Exhaust connection for a small vacuum pump: a screwed-in stub that ends in a standard KF16 flange (30 mm outside, 17.2 mm centring recess, 15° clamping taper).

Take the body's flat side face as zero. The body is aluminium, with an M22 x 1 thread to 11 deep and a 12 mm gas passage behind it. A 22 x 2 mm O-ring lies in a seat 27.2 mm across at the thread's mouth and has to be pressed flat. Two M5 holes for a cooling block lie 22.6 mm from the axis and must stay open. The stub may stand out 40 mm at most, yet the user's clamp needs room behind the flange. Hoses get pulled and clamps are changed often. The gas is nitrogen, argon, helium or hydrogen, at up to 18 mbar absolute. Quantity: 4,000 yearly.

Clamps bite on the taper every time they are changed, so the port is 304L stainless rather than aluminium.

It is turned from hexagon bar, 32 mm across flats, so the spanner flats come with the stock. The hexagon is left 6 mm thick. Its face covers the 27.2 mm O-ring seat, and its corners, at 18.5 mm from the axis, stay clear of the M5 holes.

The flange's face is 26 mm out. That leaves about 16 mm of 20 mm tube between hexagon and taper for the clamp. The rim is 3 mm thick at its edge.

A 15 mm bore runs right through, wider than the 12 mm passage behind, so the port does not throttle the pump. It leaves 2.5 mm of wall in the tube. The threaded end is 9 mm long with a 0.6 mm lead-in, and does not bottom in the body.

The part in build123d (millimetres):

```python
"""Backing port."""

from math import cos, radians, tan
from build123d import *

EDGE = 0.3
PORT_THREAD = 22
PORT_L = 9
KF_D, KF_RECESS, KF_RECESS_H, KF_RIM, KF_TAPER, KF_TUBE, KF_BORE, KF_L, KF_AF, KF_HEX, KF_BEVEL = 30, 17.2, 2.5, 3, 15, 20, 15, 26, 32, 6, 1  # KF16


def turned(*profiles):
    """A solid of revolution about Z through (radius, z) points."""
    with BuildPart() as p:
        with BuildSketch(Plane.XZ):
            Polygon(*[q for profile in profiles for q in profile], align=None)
        revolve(axis=Axis.Z)
    return p.part.solid()


def screwed_end(d, length):
    """The threaded end of a plug, down from its head."""
    return [(d / 2, 0), (d / 2, 0.6 - length), (d / 2 - 0.6, -length)]


KF_CORNER = KF_AF / 2 / cos(radians(30)) + 0.1
KF_FACE = [(KF_D / 2 - EDGE, KF_L), (KF_D / 2, KF_L - EDGE)]
KF_BACK = [(KF_D / 2, KF_L - KF_RIM + EDGE), *[(r, KF_L - KF_RIM - (KF_D / 2 - r) * tan(radians(KF_TAPER))) for r in (KF_D / 2 - EDGE, KF_TUBE / 2)]]
KF_HEX_TOP, KF_HEX_FOOT = [(KF_AF / 2 - EDGE, KF_HEX), (KF_CORNER, KF_HEX - KF_BEVEL)], [(KF_CORNER, KF_BEVEL), (KF_AF / 2 - EDGE, 0)]
KF_IN = [(KF_RECESS / 2 + EDGE, KF_L), (KF_RECESS / 2, KF_L - EDGE), (KF_RECESS / 2, KF_L - KF_RECESS_H), (KF_BORE / 2 + EDGE, KF_L - KF_RECESS_H),
         (KF_BORE / 2, KF_L - KF_RECESS_H - EDGE)]

with BuildPart() as p:
    add(turned(KF_FACE, KF_BACK, [(KF_TUBE / 2, KF_HEX)], KF_HEX_TOP, KF_HEX_FOOT, screwed_end(PORT_THREAD, PORT_L), [(KF_BORE / 2, -PORT_L)], KF_IN[::-1]))
    with BuildSketch():
        RegularPolygon(KF_AF / 2, 6, major_radius=False)
    extrude(amount=KF_L, both=True, mode=Mode.INTERSECT)

result = p.part
```
